This is the rear cover of the robot's right upper arm. Measure from the shoulder axis and the arm's middle plane.

The shoulder cap ends 72 mm down, 77 mm wide (43 inboard and 34 outboard) and 68 mm deep. The elbow axis is 202 mm down and 12 mm ahead. The front cover meets yours on a line from the cap's middle to the elbow axis; it offers two M3 threads facing back, 15.5 mm behind the axis, 2 mm inboard, at 96 and 138 mm down.

A metal plate 17 to 23 mm outboard carries the arm; its elbow eye has a 15.5 mm radius, but round the slot of the elbow's stop pin it reaches 25.5 mm from the axis, 50° to each side of straight down. Outboard of 23 mm, the forearm's plate turns round the elbow with a 13.5 mm radius and hangs below it. The forearm's cuff passes 37 mm from the elbow axis, below it.

Only hands touch the cover. It comes off to reach the elbow motor. 200 a year, white.

At 200 a year, and with a form that fits only one arm, a mould would not pay. The cover is printed in nylon powder, filled and painted. The metal plate takes the loads, so a 2 mm wall is enough.

Its top continues the shoulder cap's outline with a 0.4 mm gap. From there it narrows to a rounded tip 235 mm down, inside the cuff. The edge stays 0.2 mm short of the parting line. Two fine grooves, 1 mm wide and 0.4 mm deep, ring it at 99 and 180 mm.

Two 10 mm posts reach in to the front cover's threads. Screws enter from behind through 6.5 mm wells and clamp 3 mm of nylon, so their heads are sunk, and undoing these two uncovers the motor once the elbow is bent square. With the arm straight, the cuff's back catches the tip by 4 mm.

At the elbow, everything more than 23 mm outboard is cut away below the axis, and within 14.5 mm round it, which leaves the turning plate 1 mm. A pocket gives the fixed plate's eye 1 mm as well. Under the stop pin's slot it thins the tip's wall to 0.6 mm at the outboard edge. That is a miss: printed nylon should keep 1 mm, and hands can reach this edge when the elbow is bent, as the cuff then leaves it bare. The pocket must be drawn with 0.5 mm round the eye, which is enough between two parts that do not move against each other. The skin at that edge lies 27.1 mm below the axis, so 27.1 - 25.5 - 0.5 = 1.1 mm is left.

The part in CadQuery (millimetres):

```python
"""Right upper arm back."""

import math
import cadquery as cq

ARM_WALL = 2
SEAM = 0.2  # each side of a parting
ELBOW_DROP = 202
ELBOW_AHEAD = 12
CAP_DOME = 58
UPPER_ROWS = [(72.4, -42.5, 33.5, -33.5, 33.5, 2.2), (86, -39, 32.5, -31, 31, 2.2), (100, -36, 31, -29, 29, 2.3), (132, -33, 31, -29, 28, 2.4), (165, -31, 31, -28, 27, 2.5), (185, -29, 31, -25, 31, 2.8), (204, -26, 31, -20, 35, 3), (235, -24, 30.5, -14, 35, 3)]
UPPER_TIP = 19
UPPER_CREASES, CREASE = (99, 180), (1, 0.4)  # two lines round the upper arm: how far below the shoulder; width and depth
CLEAR = {2.5: 2.9, 3: 3.4, 4: 4.5, 5: 5.5, 6: 6.6, 8: 9}  # ISO 273, medium
OVERRUN = 5
ELBOW_RANGE = (0, 90)
PIN_D = 6
PIN_R = 19
PIN_RIM = 3.5
SPINE_X = 17
SPINE_T = 6
SPINE_EYE_R = 15.5
SPINE_SCREWS = (96, 138)
THRUST_D = 27
UPPER_SEAT = 15.5
BOSS_D = 10
DOWN_THE_ARM = cq.Plane((0, 0, 0), xDir=(0, 0, -1), normal=(0, -1, 0))
FAR = 700


def sin(a):
    return math.sin(math.radians(a))


def cos(a):
    return math.cos(math.radians(a))


def polar(r, a, centre=(0, 0)):
    return centre[0] + r * cos(a), centre[1] + r * sin(a)


def section(x, y0, y1, z0, z1, n, mid):
    """A rounded outline across X, widest at mid. n: 2 is an ellipse, 3 is fuller."""
    y, half, edges = (y0 + y1) / 2, (y1 - y0) / 2, []
    for high in (z1 - mid, z0 - mid):
        turns = [k * math.pi / 400 for k in range(401)]
        rise = [abs(math.sin(t)) ** (2 / n) if 0 < k < 400 else 0 for k, t in enumerate(turns)]
        fine = [cq.Vector(x, y + half * math.copysign(abs(math.cos(t)) ** (2 / n), math.cos(t)), mid + high * r) for t, r in zip(turns, rise)]
        run = [0]
        for a, b in zip(fine, fine[1:]):
            run.append(run[-1] + (b - a).Length)
        points = [fine[0]]
        for k in range(1, 12):
            s = run[-1] * k / 12
            i = sum(r <= s for r in run) - 1
            points.append(fine[i] + (fine[i + 1] - fine[i]) * ((s - run[i]) / (run[i + 1] - run[i])))
        points.append(fine[-1])
        ways = [cq.Vector(0, 0, way * high).normalized() * (run[-1] / 12) for way in (1, -1)]
        edges.append(cq.Edge.makeSpline(points, tangents=ways, parameters=list(range(13)), scale=False))
    return cq.Wire.assembleEdges(edges)


def domed(row, depth):
    """Rows that close an end over depth."""
    x, y0, y1, z0, z1, n, mid = row
    y = (y0 + y1) / 2
    return [(x + depth * (1 - math.sqrt(1 - f * f)), y + (y0 - y) * f, y + (y1 - y) * f, mid + (z0 - mid) * f, mid + (z1 - mid) * f, n, mid) for f in (0.12, 0.2, 0.3, 0.4, 0.5, 0.6, 0.7, 0.8, 0.87, 0.93, 0.97, 0.99, 1)]


def even(rows, count=22):
    """Rows at even steps, on curves that pass through the given ones and never overshoot them."""
    steps = [math.hypot(b[0] - a[0], max(abs(v - u) for u, v in zip(a[1:5], b[1:5]))) for a, b in zip(rows, rows[1:])]
    rates = [[(v - u) / h for u, v in zip(a, b)] for a, b, h in zip(rows, rows[1:], steps)]
    slopes = [rates[0], *([2 * p * q / (p + q) if p * q > 0 else 0 for p, q in zip(a, b)] for a, b in zip(rates, rates[1:])), rates[-1]]
    out = []
    for i in range(count):
        s, k = i * sum(steps) / (count - 1), 0
        while k < len(steps) - 1 and s > steps[k]:
            s, k = s - steps[k], k + 1
        t, h = s / steps[k], steps[k]
        out.append([(1 + 2 * t) * (1 - t) ** 2 * a + t * (1 - t) ** 2 * h * p + t * t * (3 - 2 * t) * b + t * t * (t - 1) * h * q for a, b, p, q in zip(rows[k], rows[k + 1], slopes[k], slopes[k + 1])])
    return out


def limb(rows, wall=0.0, start=0, end=0):
    """A smooth solid that hangs along -z through rows; start and end are the depths of domes. With wall: the room inside."""
    rows = [(*r, (r[3] + r[4]) / 2) for r in rows]
    if wall:
        near = [(rows[max(k - 1, 0)], rows[min(k + 1, len(rows) - 1)]) for k in range(len(rows))]
        rows = [(r[0], *(r[i] + wall * math.hypot(1, (b[i] - a[i]) / (b[0] - a[0])) * (1 if i % 2 else -1) for i in range(1, 5)), *r[5:]) for r, (a, b) in zip(rows, near)]
    for way, dome in ((1, start), (-1, end)):
        first, rest = (rows[0], rows[1:]) if way > 0 else (rows[-1], rows[-2::-1])
        first = (first[0] + way * (wall if dome else -bool(wall)), *first[1:])
        rows = ((domed(first, way * (dome - wall)) if dome else [first]) + rest)[::way]
    place = cq.Location(DOWN_THE_ARM)
    return cq.Workplane(obj=cq.Solid.makeLoft([section(*r).moved(place) for r in even(rows)]))


def upper_form(wall=0.0):
    return limb(UPPER_ROWS, wall, end=UPPER_TIP)


def rods(d, points, y, length):
    """Cylinders along +y that start at y."""
    return cq.Workplane("XZ", origin=(0, y, 0)).pushPoints(points).circle(d / 2).extrude(-length)


ELBOW_AT = (-ELBOW_AHEAD, -ELBOW_DROP)
UPPER_BOSSES = [(-2, -d) for d in SPINE_SCREWS]
PIN_SWING = (ELBOW_RANGE[1] - ELBOW_RANGE[0]) / 2 + OVERRUN


def elbow_eye(x, grow=0.0):
    """Round the bushes and the slot of the stop pin."""
    r, tip = SPINE_EYE_R + grow, PIN_D / 2 + PIN_RIM + grow
    side = math.degrees(math.acos((r - tip) / PIN_R))
    a, b = PIN_SWING - 90, -PIN_SWING - 90
    pin_a, pin_b = polar(PIN_R, a, ELBOW_AT), polar(PIN_R, b, ELBOW_AT)
    return (
        cq.Workplane("YZ", origin=(x, 0, 0))
        .moveTo(*polar(r, b - side, ELBOW_AT))
        .threePointArc(polar(r, 90, ELBOW_AT), polar(r, a + side, ELBOW_AT))
        .lineTo(*polar(tip, a + side, pin_a))
        .threePointArc(polar(tip, a + side / 2, pin_a), polar(tip, a, pin_a))
        .threePointArc(polar(PIN_R + tip, -90, ELBOW_AT), polar(tip, b, pin_b))
        .threePointArc(polar(tip, b - side / 2, pin_b), polar(tip, b - side, pin_b))
        .close()
    )


def make_left_upper_arm_back():
    top, r = UPPER_ROWS[0][0], THRUST_D / 2 + 1
    parting = cq.Plane((0, 0, -top), xDir=(1, 0, 0), normal=(0, ELBOW_DROP - top, -ELBOW_AHEAD))
    behind = cq.Workplane(parting).workplane(offset=SEAM).rect(2 * FAR, 2 * FAR).extrude(FAR)
    shell = upper_form().cut(upper_form(ARM_WALL)).intersect(behind)

    # Bosses that run from their faces into the wall of the shell
    shell = (
        shell.union(rods(BOSS_D, UPPER_BOSSES, UPPER_SEAT, 150).intersect(upper_form(ARM_WALL / 2)))
        .cut(rods(CLEAR[3], UPPER_BOSSES, UPPER_SEAT, 3))
        .cut(rods(6.5, UPPER_BOSSES, UPPER_SEAT + 3, 60))
    )

    core = upper_form(CREASE[1])
    for down in UPPER_CREASES:
        disc = cq.Workplane("XY", origin=(0, 0, -down - CREASE[0] / 2)).circle(CAP_DOME).extrude(CREASE[0])
        shell = shell.cut(disc.cut(core))

    # the forearm's spine swings here, under the cuff
    y, z = ELBOW_AT
    swing = (
        cq.Workplane("YZ", origin=(SPINE_X + SPINE_T, 0, 0))
        .moveTo(-FAR, -FAR)
        .lineTo(FAR, -FAR)
        .lineTo(FAR, z)
        .lineTo(y + r, z)
        .threePointArc(polar(r, 45, ELBOW_AT), (y, z + r))
        .lineTo(-FAR, z + r)
        .close()
        .extrude(20)
    )
    spine_room = elbow_eye(SPINE_X - 1, 1).extrude(SPINE_T + 1.5)  # room for the upper spine
    return shell.cut(swing).cut(spine_room)


part = make_left_upper_arm_back()

result = part.mirror("YZ")
```
